Right wing panel of a 1.6 m hand-launched drone, with a motor and an aileron. Datum: leading edge at the root joint. Figures: aft / outboard / up from the root section's lowest line, mm.

- Root plate covers the first 13; section 230 long, 27 deep.
- Tip: within 700 outboard.
- Carbon sleeves: 13 diameter at 60 / to 407 / 13; 9 diameter at 135 / to 147 / 11. Tip spar 12 diameter, 60 / 348 to 628 / 13.
- Motor wall 54 × 42 × 3, at 1 / 149 / 4, with two plates back to the main sleeve; a cowl closes the nacelle below.
- Aileron bay 313 to 597 outboard; hinge line 155 / 11 up; 3 mm hinge pins at 343, 455, 567.
- Servo 23 × 12, axis 95 / 408.
- Lift-boom plate 22 × 44 × 3, at 162 / 149.
- Wires: root to motor and servo, from a plug in the root plate at 98 / to 14 / 12, its flange 41 × 9.
- Latch: catch on the root plate, 21 wide, at 38 / 7 / 10; the fuselage's hook, 2 thick, reaches through it to 16 outboard and lifts by 7° to let go.
- Lift: 74 N at 247 outboard.
- 2,000 a year.

The carbon carries the 74 N, so the panel only has to hold its shape and pass air load to the sleeves. Moulded bead foam does that lightly.

Many things must go inside, and that settles the section. I make the underside flat and open every groove, pocket and wire way through it, so a two-part tool forms them in one pull. A shallow recess, 3.1 mm deep, takes a strip that closes most of them. The upper surface stays whole, apart from a few shallow marks, the nacelle's mouth and a 5 mm wide slot for the latch hook, which the root plate covers. Just outboard of that plate, a 5 mm square of skin over the hook's end is only 1.5 to 2.2 mm thick; where the beads don't fill it, tape closes it.

The section is 12% thick and tapers from 230 to 195 mm of chord before a rounded tip. That leaves depth for the 13 mm sleeve and tapered pockets between foam ribs, under a skin of about 5 mm.

The upper half of the nacelle is part of the wing. Its lower half would trap the tool, so the wing stops level with its underside there.

The motor wall drops into a slot from below. Hinge holes, 3.1 mm across, run fore and aft, across the draw, so they are drilled afterwards. Each passes through 13 mm of foam, which holds the pin, and opens into a pocket, where the pin's end stands out by about 3 mm.

CAD program (CadQuery, mm):

```python
"""Wing right, built as the left one and then mirrored.

x points forward from the leading edge, y to the left from the aeroplane's middle, z up.
The finished panel's root joint is at y = -103, and the root section's lowest line at z = 125.
"""

import math
import cadquery as cq

PLY = 3  # plywood thickness
GLUE = 0.1  # gap of a glue line
DRAFT = 1  # degrees
SKIN = 5
NUT_FLANGE = 8.5
LEADING_Z, UNDER_Z, EDGE = 133, 125, 3  # leading edge, flat underside, thickness of trailing edges
INCIDENCE = 0.028  # slope of the chord plane, 1.6 degrees
JOINT_Y, BAND = 103, 13  # wing joint, and the width of each root plate
ROOT_CHORD, ROOT_CREST = 230, 21
PANEL = [(JOINT_Y + BAND, 0, -ROOT_CHORD, ROOT_CREST, UNDER_Z), (748, 0, -195, 18, UNDER_Z)]
WING_TIP = [PANEL[-1], (760, -1.5, -194, 17.3, 125), (772, -8, -193, 15.6, 125.1), (783, -23, -192, 13, 125.3), (791, -48, -190, 9.6, 125.6), (797, -84, -186, 5.6, 126), (800, -128, -176, 1.6, 126.6)]
PLATE_WALL, PLATE_WEB = 1.5, 1.5
PANEL_PLATE_END = 0.92  # share of the chord
MAIN_TUBE = dict(x=-60, z=138, d=12, bore=10, length=900)
REAR_TUBE = dict(x=-135, z=136, d=8, bore=6, length=500)
TUBE_WALL = 0.5
TIP_SPAR = dict(MAIN_TUBE, bore=11, start=MAIN_TUBE["length"] / 2 + 0.5, length=280)  # glued into the main sleeve's outer end, where it also stops the main tube
SPAR_LAP = 60
WING_SLEEVES = [(MAIN_TUBE, MAIN_TUBE["length"] / 2 + SPAR_LAP - JOINT_Y), (REAR_TUBE, REAR_TUBE["length"] / 2 - JOINT_Y)]  # tube, length
STRIP_T, STRIP_PLAN = 3, (-22, -146, JOINT_Y + BAND, 766)  # spar cover: x to x, y to y
WIRE_WAY = (-80, -98, 139)  # x to x, ceiling
WING_BAYS = [(-125, -72, 136, 216), (-125, -72, 222, 282), (-141, -72, 288, 368), (-141, -72, 374, 456), (-141, -72, 462, 475), (-141, -72, 522, 625), (-141, -72, 631, 736),
             (-48, -27, 126, 216), (-48, -27, 288, 436), (-48, -27, 442, 586), (-48, -27, 592, 736), (-141, -27, 742, 760)]
PLUG_X = -98
PLUG_Z = 137
HOOK_X = -38
CATCH_EDGE = 139.4
HARD_POINT = (-162, 22, 44)  # lift-boom plate: x, length, width
MOTOR_Y, MOTOR_Z = 252, 129
NACELLE = [(-134, 14, 116, 138), (-112, 21, 105, 141), (-88, 26, 98, 145), (-60, 29, 95, 150), (-35, 31, 94, 154), (-10, 32, 94, 155), (12, 31, 95, 153), (19, 30, 96, 151), (23, 27, 99, 147)]
MOUTH, MOUTH_LIP = 43, 2  # square mouth, x of its upper lip
COWL_Z = 124.5  # the nacelle's lower half is glued on here, so that the wing leaves its tool
FIREWALL_X, FIREWALL_W, FIREWALL_H = -1, 54, 42  # its front face
BEARER_Y = 21
BEARER_TOP = 145
AILERON_X = -155
AILERON_Z = 136
AILERON_Y = (416, 700)
AILERON_HINGES = (446, 558, 670)
HINGE_MARKS = (-150, (483, 623))  # two small dimples on top of each wing, just ahead of the hinge line: x, y
HINGE_GAP = 1
HINGE_D, HINGE_L = 3, 17
AILERON_HORN_Y = 511
ROD_RUN = 60
SERVO_L, SERVO_W, SERVO_EARS, SERVO_AXIS = 22.8, 12.2, 32.3, 6.1  # micro servo; its axis from the nearer end
SERVO_LEVELS = (-30.2, -14.3, -11.8, -7.5, -3.5)  # bottom, under and over the ears, lid, collar: from the arm's middle plane
AILERON_SERVO_Z = 132.3


def block(x0, x1, y0, y1, z0, z1):
    corner = (min(x0, x1), min(y0, y1), min(z0, z1))
    return cq.Workplane("XY", origin=corner).box(abs(x1 - x0), abs(y1 - y0), abs(z1 - z0), centered=False)


def rod(d, start, way, length, draft=0):
    start, way = cq.Vector(*start), cq.Vector(*way)
    if draft:
        return cq.Solid.makeCone(d / 2, d / 2 - length * math.tan(math.radians(draft)), length, start, way)
    return cq.Solid.makeCylinder(d / 2, length, start, way)


def station(rows, x):
    """The row at x, on curves that pass through the given rows and never overshoot them."""
    rates = [[(v - u) / (b[0] - a[0]) for u, v in zip(a, b)] for a, b in zip(rows, rows[1:])]
    slopes = [rates[0], *([2 * p * q / (p + q) if p * q > 0 else 0 for p, q in zip(a, b)] for a, b in zip(rates, rates[1:])), rates[-1]]
    k = min(max(sum(r[0] <= x for r in rows) - 1, 0), len(rows) - 2)
    h = rows[k + 1][0] - rows[k][0]
    t = (x - rows[k][0]) / h
    return [(1 + 2 * t) * (1 - t) ** 2 * a + t * (1 - t) ** 2 * h * p + t * t * (3 - 2 * t) * b + t * t * (t - 1) * h * q for a, b, p, q in zip(rows[k], rows[k + 1], slopes[k], slopes[k + 1])]


def between(rows, count=18):
    """More rows, on smooth curves through the given ones."""
    numbered = [(k, *row) for k, row in enumerate(rows)]
    return [station(numbered, k * (len(rows) - 1) / count)[1:] for k in range(count + 1)]


def hoop(x, half, bottom, top, mid, above, below, y=0):
    """A rounded section across x."""
    edges = []
    for high, power in ((top - mid, above), (bottom - mid, below)):
        turns = [k * math.pi / 200 for k in range(201)]
        fine = [cq.Vector(x, y + half * math.copysign(abs(math.cos(t)) ** (2 / power), math.cos(t)), mid + high * abs(round(math.sin(t), 9)) ** (2 / power)) for t in turns]
        run = [0]
        for a, b in zip(fine, fine[1:]):
            run.append(run[-1] + (b - a).Length)
        points = [fine[0]]
        for k in range(1, 12):
            s = run[-1] * k / 12
            i = sum(r <= s for r in run) - 1
            points.append(fine[i] + (fine[i + 1] - fine[i]) * ((s - run[i]) / (run[i + 1] - run[i])))
        points.append(fine[-1])
        ways = [cq.Vector(0, 0, math.copysign(run[-1] / 12, way * high)) for way in (1, -1)]
        edges.append(cq.Edge.makeSpline(points, tangents=ways, parameters=list(range(13)), scale=False))
    return cq.Wire.assembleEdges(edges)


def wing_top(s, front, rear, crest, under):
    nose = LEADING_Z + INCIDENCE * front
    return front + (rear - front) * s, nose + (under + EDGE - nose) * s + crest * math.sqrt(s) * (1 - s) * (1 + 0.55 * s) / 0.465


def wing_foil(y, front, rear, crest, under, grow=0.0, end=1.0):
    """A flat-bottomed, blunt-edged section, 12% thick.
    grow: offset all round; end: share of the chord where it is cut off."""
    nose = LEADING_Z + INCIDENCE * front
    points = []
    for k in range(-12, 13):
        u = abs(k) / 12
        s = end * u * u
        if k > 0:
            x, z = wing_top(s, front, rear, crest, under)
        else:
            x, z = front + (rear - front) * s, under + (nose - under) * max(1 - 2 * math.sqrt(s), 0) ** 3
        points.append(cq.Vector(x + grow * 1.2 * (1 - u * u) ** 24, y, z + grow * math.copysign(1 - (1 - u) ** 6, k)))
    return cq.Wire.assembleEdges([cq.Edge.makeSpline(points, parameters=list(range(25))), cq.Edge.makeLine(points[-1], points[0])])


def root_foil(y, **how):
    return wing_foil(y, *PANEL[0][1:], **how)


def wing_height(x, y):
    _, front, rear, crest, under = station(PANEL, y)
    return wing_top((x - front) / (rear - front), front, rear, crest, under)[1]


def wing_skin():
    panel = cq.Solid.makeLoft([wing_foil(*r) for r in PANEL], True)
    tip = cq.Solid.makeLoft([wing_foil(*r) for r in between(WING_TIP)])
    return cq.Workplane(obj=panel).union(tip)


def nacelle():
    return cq.Workplane(obj=cq.Solid.makeLoft([hoop(*row, LEADING_Z + 1, 4.5, 4.5, y=MOTOR_Y) for row in between(NACELLE, 24)]))


def servo_pocket(x, y, z, reach):
    """Room for a servo that lies on its side, open downward.
    x, y, z: on the output axis in the arm's middle plane; the case's longer end is at -x."""
    bottom, under, over, lid, _ = SERVO_LEVELS
    mid = x + SERVO_AXIS - SERVO_L / 2
    floor, mouth_z = z + SERVO_W / 2 + GLUE, z - reach
    return [block(mid - SERVO_L / 2 - GLUE, x + SERVO_AXIS + 4, y + bottom - GLUE, y + lid + 0.3, mouth_z, floor),
            block(mid - SERVO_EARS / 2 - 0.3, mid + SERVO_EARS / 2 + 0.3, y + under - GLUE, y + over + 0.6, mouth_z, floor),
            block(x - 12, x + 12, y + lid, y + 4.5, mouth_z, floor)]


def hinge_hole(y):
    """A forward hole with the drill's point."""
    d, depth = HINGE_D + GLUE, HINGE_L + 1
    return (
        cq.Workplane("XY", origin=(AILERON_X, y, AILERON_Z))
        .polyline([(0, 0), (depth + 0.3 * d, 0), (depth, d / 2), (0, d / 2)])
        .close()
        .revolve(360, (0, 0, 0), (1, 0, 0))
    )


def mouth():
    """The nacelle's square mouth and the firewall's slot."""
    return [block(FIREWALL_X - 1, 30, MOTOR_Y - MOUTH / 2, MOTOR_Y + MOUTH / 2, MOTOR_Z - MOUTH / 2, MOTOR_Z + MOUTH / 2 - 0.8).edges("|X").fillet(5),
            block(FIREWALL_X - PLY - GLUE, FIREWALL_X + GLUE, MOTOR_Y - FIREWALL_W / 2 - GLUE, MOTOR_Y + FIREWALL_W / 2 + GLUE,
                  MOTOR_Z - FIREWALL_H / 2 - GLUE, MOTOR_Z + FIREWALL_H / 2 + GLUE).edges("|X").fillet(8)]


def wing_blank():
    band, plate_end = JOINT_Y + BAND, -ROOT_CHORD * PANEL_PLATE_END
    inside = cq.Solid.makeLoft([root_foil(y, grow=-PLATE_WALL - 0.2, end=0.88) for y in (JOINT_Y + PLATE_WEB + 0.3, band + 1)])  # inside the root plate
    behind = cq.Workplane(obj=cq.Solid.makeLoft([root_foil(y, grow=-0.15) for y in (JOINT_Y + 0.3, band + 0.5)]))
    wing = (
        wing_skin()
        .union(nacelle().intersect(block(-200, 50, 0, 400, COWL_Z, 200)))
        .union(inside)
        .union(behind.intersect(block(plate_end - 0.3, -300, 0, 200, 0, 200)))
        .cut(block(AILERON_X + HINGE_GAP, -300, *AILERON_Y, 100, 200))
        .cut(block(MOUTH_LIP, 40, MOTOR_Y - 18, MOTOR_Y + 18, MOTOR_Z, 170).edges("|Z").fillet(3))
        .cut(rod(14, (HARD_POINT[0] + 10, MOTOR_Y, wing_height(HARD_POINT[0] + 3, MOTOR_Y) - 0.5), (0, 0, 1), 6))  # marks the lift boom's place
    )
    for y in HINGE_MARKS[1]:
        wing = wing.cut(rod(4, (HINGE_MARKS[0], y, wing_height(HINGE_MARKS[0], y) - 1.2), (0, 0, 1), 4, -DRAFT))
    return wing


def spar_groove(x, z, d, start, end):
    return block(x - d / 2, x + d / 2, start, end, UNDER_Z - 5, z).union(rod(d, (x, start, z), (0, 1, 0), end - start))


def wing_bay(ceiling, x0, x1, y0, y1):
    return (
        cq.Workplane("XY", origin=((x0 + x1) / 2, (y0 + y1) / 2, UNDER_Z))
        .placeSketch(cq.Sketch().rect(x1 - x0, y1 - y0).vertices().fillet(4))
        .extrude(155 - UNDER_Z, taper=DRAFT)
        .intersect(ceiling)
    )


def wing_cores():
    """Grooves and pockets in the underside"""
    front, rear, start, end = STRIP_PLAN
    x, length, wide = HARD_POINT
    ceiling = wing_skin().translate((0, 0, -SKIN - 0.2))
    return [
        block(rear - GLUE, front + GLUE, start - 1, end + GLUE, UNDER_Z - 5, UNDER_Z + STRIP_T + GLUE).edges("|Z and >Y").fillet(4),
        *(spar_groove(t["x"], t["z"], t["d"] + 2 * TUBE_WALL + GLUE, JOINT_Y, JOINT_Y + sleeve + 0.5) for t, sleeve in WING_SLEEVES),
        spar_groove(TIP_SPAR["x"], TIP_SPAR["z"], TIP_SPAR["d"] + GLUE, TIP_SPAR["start"] - GLUE, TIP_SPAR["start"] + TIP_SPAR["length"] + GLUE),
        block(*WIRE_WAY[:2], start, AILERON_HORN_Y - 26, UNDER_Z, WIRE_WAY[2]),
        *(wing_bay(ceiling, *bay) for bay in WING_BAYS),
        block(PLUG_X - 23, PLUG_X + 23, JOINT_Y, start + 22, UNDER_Z - 5, PLUG_Z + 7),
        block(HOOK_X - 11, HOOK_X + 11, JOINT_Y, start - 0.2, UNDER_Z - 5, CATCH_EDGE + 2.5),
        block(HOOK_X - 2.5, HOOK_X + 2.5, JOINT_Y, start - 0.2, UNDER_Z, 149),
        block(HOOK_X - 2.5, HOOK_X + 2.5, JOINT_Y, start + 5, UNDER_Z, 147),
        *servo_pocket(AILERON_X + ROD_RUN, AILERON_HORN_Y, AILERON_SERVO_Z, 12),
        *mouth(),
        block(FIREWALL_X - PLY, MAIN_TUBE["x"] + 2, MOTOR_Y - BEARER_Y - PLY - GLUE, MOTOR_Y + BEARER_Y + PLY + GLUE, UNDER_Z - 5, BEARER_TOP + GLUE),
        block(x - length / 2 - GLUE, x + length / 2 + GLUE, MOTOR_Y - wide / 2 - GLUE, MOTOR_Y + wide / 2 + GLUE, UNDER_Z - 5, UNDER_Z + PLY + GLUE).edges("|Z").fillet(4),
        rod(NUT_FLANGE + 1, (x, MOTOR_Y, UNDER_Z), (0, 0, 1), 9, DRAFT),
    ]


def make_wing_left():
    wing = wing_blank()
    for core in wing_cores():
        wing = wing.cut(core)
    for y in AILERON_HINGES:
        wing = wing.cut(hinge_hole(y))
    return wing


result = make_wing_left().mirror("XZ")
```
